The tail of an underwater thruster ends in a flat plug with a hose fitting. A fairing should smooth the flow there and shield the fitting from knocks.
- Plug: flange 55 across with its outer face at z = 0; a boss 20 across stands on it to z = 17.
- Four M3 threads, 8.5 deep, on a 42 circle.
- Hose fitting: hexagon 14 across flats, from z = 18.7 to 23.7. The 12 mm hose follows, with a clip from z = 30.2 that reaches 8.7 from the axis.
- For service the fairing is slid back along the hose, over the clip, without taking the hose off. The clip must stay in reach of pliers.
- Always wet, to 5 m. It should add almost no weight in water.
- Twelve a year, in a signal colour.

A half ball on a short skirt is the simplest shape that closes a round can smoothly: 56 across, 3 of skirt, radius 28. The 20.5 hole through it fits the boss with 0.25 a side. It also passes the clip, so the fairing slides back along the hose. Cut by this hole, the ball ends at z = 29, which covers the hexagon and leaves the clip 1 mm clear.

Four M3 x 12 screws sit on seats 5 above the flange, in wells of 6.4, and reach 7 into the plug. Their heads lie inside the ball, out of the flow.

It is sintered in PA12 and dyed. Wells that open through a curved face cost nothing extra in powder, and twelve a year don't pay for a mould. The body is solid: nylon is close to water in density, so it weighs little there, and it has no closed hollow to trap air.

The model, in CadQuery:

```python
"""Nose."""

import math
import cadquery as cq

CLEAR = {3: 3.4, 4: 4.5, 5: 5.5, 10: 10.4}
BOLT_CIRCLE = 42
TAIL_BOSS_D = 20
NOSE_D, NOSE_SKIRT, NOSE_SEAT = 56, 3, 5
SCREW_WELL = 6.4

radius = NOSE_D / 2
mid = radius * math.sqrt(0.5)

nose = (
    cq.Workplane("XZ")
    .lineTo(radius, 0)
    .lineTo(radius, NOSE_SKIRT)
    .threePointArc((mid, NOSE_SKIRT + mid), (0, NOSE_SKIRT + radius))
    .close()
    .revolve(360, (0, 0), (0, 1))
    .faces("<Z")
    .workplane(origin=(0, 0, 0))
    .hole(TAIL_BOSS_D + 2 * 0.25)
)

screws = (
    cq.Workplane("XY")
    .polarArray(BOLT_CIRCLE / 2, 45, 360, 4)
    .circle(CLEAR[3] / 2)
    .extrude(NOSE_SEAT)
)
wells = (
    cq.Workplane("XY")
    .workplane(offset=NOSE_SEAT)
    .polarArray(BOLT_CIRCLE / 2, 45, 360, 4)
    .circle(SCREW_WELL / 2)
    .extrude(radius)
)

result = nose.cut(screws).cut(wells)
```
